A 3 g camera sits inside the dome of a palm-sized quadcopter, and this piece must press it up against the dome's ribs and keep it there in a 100 g landing, which loads it with 2.9 N. Taking z from the floor and y from the craft's centre, nose toward -y, the lens's front is at (0, -13.9, 37.3) and looks up 20 degrees; 10 mm behind it stands a 14 x 14 x 1 mm board with an 11 mm wide transmitter on its back, and a 9 x 3 x 2.5 mm foam pad, to be squeezed to 1.7 mm, is stuck under the 9 mm square lens holder, 7 mm behind the front. Two 2.4 mm bosses for M1.2 x 4 screws end at z 29 at (±6.8, -9.6), with webs above them from z 30.2, the control board needs the space below z 25, and the yearly number is 20,000.

Two screws and one foam pad are enough to hold 3 g, so the piece is a bar between the bosses with a trough behind it, injection moulded in polypropylene.

The bar is 2.2 mm deep, and about 1.3 mm remains under the pad's middle. With 2.9 N at the middle of the 13.6 mm span, the moment is 9.9 N mm and the stress about 8 MPa, before the foam's own push. The pad's seat is tilted with the lens, 1.7 mm below its holder, and lies almost in line with the screws, so the load hardly twists the bar.

The trough takes the camera board's lower edge with 0.2 mm of play all round, and an 11.6 mm notch lets the transmitter through. Everything opens upward, so the mould needs no slide. The bosses enter 1 mm deep seats with a lead-in, which place the bar before the screws are driven.

The model, in build123d:

```python
"""Camera retainer. It pushes the camera, through a foam pad, up against the dome's ribs, and holds its board's lower edge."""

import math
from build123d import *

WALL = 0.8  # polypropylene skins and plates
DRAFT = 1
OPENING_Z = 36.5
POST_D = 2.4
CLEAR_D = 1.4
SCREW_L = 4
SPIGOT_PLAY = 0.1
LEAD_IN = 0.3
BOSS_X, BOSS_Y, BOSS_Z = 6.8, -9.6, 29  # the retainer's screw bosses, in line with its pad's load
LENS_AT, TILT = (0, -13.9, 37.3), 20
HOLDER_W = 9
SENSOR_AT = 10
SENSOR_W = 14
SENSOR_T = 1
VTX_W = 11
VTX_H = 11
CAMERA_PLAY, EAR_R = 0.2, 2.1  # camera retainer
RETAINER_TOP, RETAINER_BOTTOM = 30, 27.8  # its bar, into which the bosses' ends reach
FOAM = (9, 3, 2.5)
FOAM_GAP = 1.7
PAD_AT = 7  # the camera's pad lies so far behind the lens's front
CAMERA = Plane(LENS_AT, (1, 0, 0), (0, -math.cos(math.radians(TILT)), math.sin(math.radians(TILT))))
BOSSES = [(BOSS_X, BOSS_Y), (-BOSS_X, BOSS_Y)]


def behind_lens(depth, up):
    """The (y, z) of a point so far behind the lens's front and so far above its axis."""
    point = CAMERA.from_local_coords((0, up, -depth))
    return point.Y, point.Z


def post_seat(deep):
    """The room for a post's end, with its lead-in, and the screw's hole under it; its mouth is on z = 0."""
    r = (POST_D + SPIGOT_PLAY) / 2
    with BuildPart() as seat:
        with BuildSketch(Plane.XZ):
            Polygon(
                (0, 0), (r + LEAD_IN, 0), (r, -LEAD_IN), (r, -deep), (CLEAR_D / 2, -deep), (CLEAR_D / 2, -SCREW_L), (0, -SCREW_L), align=None,
            )
        revolve(axis=Axis.Z)
    return seat.part


def retainer_body():
    """The outside of the camera retainer: a bar between the screws, and a trough behind it."""
    back, low = SENSOR_AT + SENSOR_T + CAMERA_PLAY + WALL, -SENSOR_W / 2 - CAMERA_PLAY - WALL
    toe, heel = behind_lens(SENSOR_AT - CAMERA_PLAY - WALL / 2, low), behind_lens(back, low)
    rear = heel[0] + (RETAINER_TOP - heel[1]) * math.tan(math.radians(TILT))
    with BuildPart() as body:
        with BuildSketch(Plane.XY.offset(RETAINER_TOP)):
            with Locations((0, BOSS_Y)):
                SlotCenterToCenter(2 * BOSS_X, 2 * EAR_R)
                Rectangle(SENSOR_W + 2 * (CAMERA_PLAY + WALL), rear - BOSS_Y + WALL, align=(Align.CENTER, Align.MIN))
        extrude(amount=heel[1] - RETAINER_TOP - WALL, taper=DRAFT)
        with BuildSketch(Plane.YZ):
            front = BOSS_Y - 2 * EAR_R
            Polygon((front, RETAINER_TOP), (front, RETAINER_BOTTOM), (toe[0] - 0.1, RETAINER_BOTTOM), toe, heel, (rear, RETAINER_TOP), align=None)
        extrude(amount=SENSOR_W, both=True, mode=Mode.INTERSECT)
    return body.part


outside, seat = retainer_body(), post_seat(RETAINER_TOP - BOSS_Z)
with BuildPart() as retainer:
    add(outside)
    with BuildSketch(Plane.YZ):  # the trough
        back, low = SENSOR_AT + SENSOR_T + CAMERA_PLAY, -SENSOR_W / 2 - CAMERA_PLAY
        toe = behind_lens(SENSOR_AT - CAMERA_PLAY, low)
        Polygon(toe, behind_lens(back, low), behind_lens(back, 0), (toe[0] - 0.2, OPENING_Z), align=None)
    extrude(amount=SENSOR_W / 2 + CAMERA_PLAY, both=True, mode=Mode.SUBTRACT)
    with BuildSketch(Plane.YZ):  # the pad's seat
        floor = -HOLDER_W / 2 - FOAM_GAP
        toe = behind_lens(PAD_AT - FOAM[1] / 2, floor)
        Polygon(toe, behind_lens(SENSOR_AT, floor), behind_lens(SENSOR_AT, 0), (toe[0] - 0.2, OPENING_Z), align=None)
    extrude(amount=FOAM[0] / 2, both=True, mode=Mode.SUBTRACT)
    with Locations((0, *behind_lens(SENSOR_AT + SENSOR_T, -VTX_H / 2 - WALL))):  # notch for the transmitter
        Box(VTX_W + 0.6, SENSOR_W, SENSOR_W, align=(Align.CENTER, Align.MIN, Align.MIN), mode=Mode.SUBTRACT)
    with Locations(*[(x, y, RETAINER_TOP) for x, y in BOSSES]):
        add(seat, mode=Mode.SUBTRACT)

result = retainer.part
```
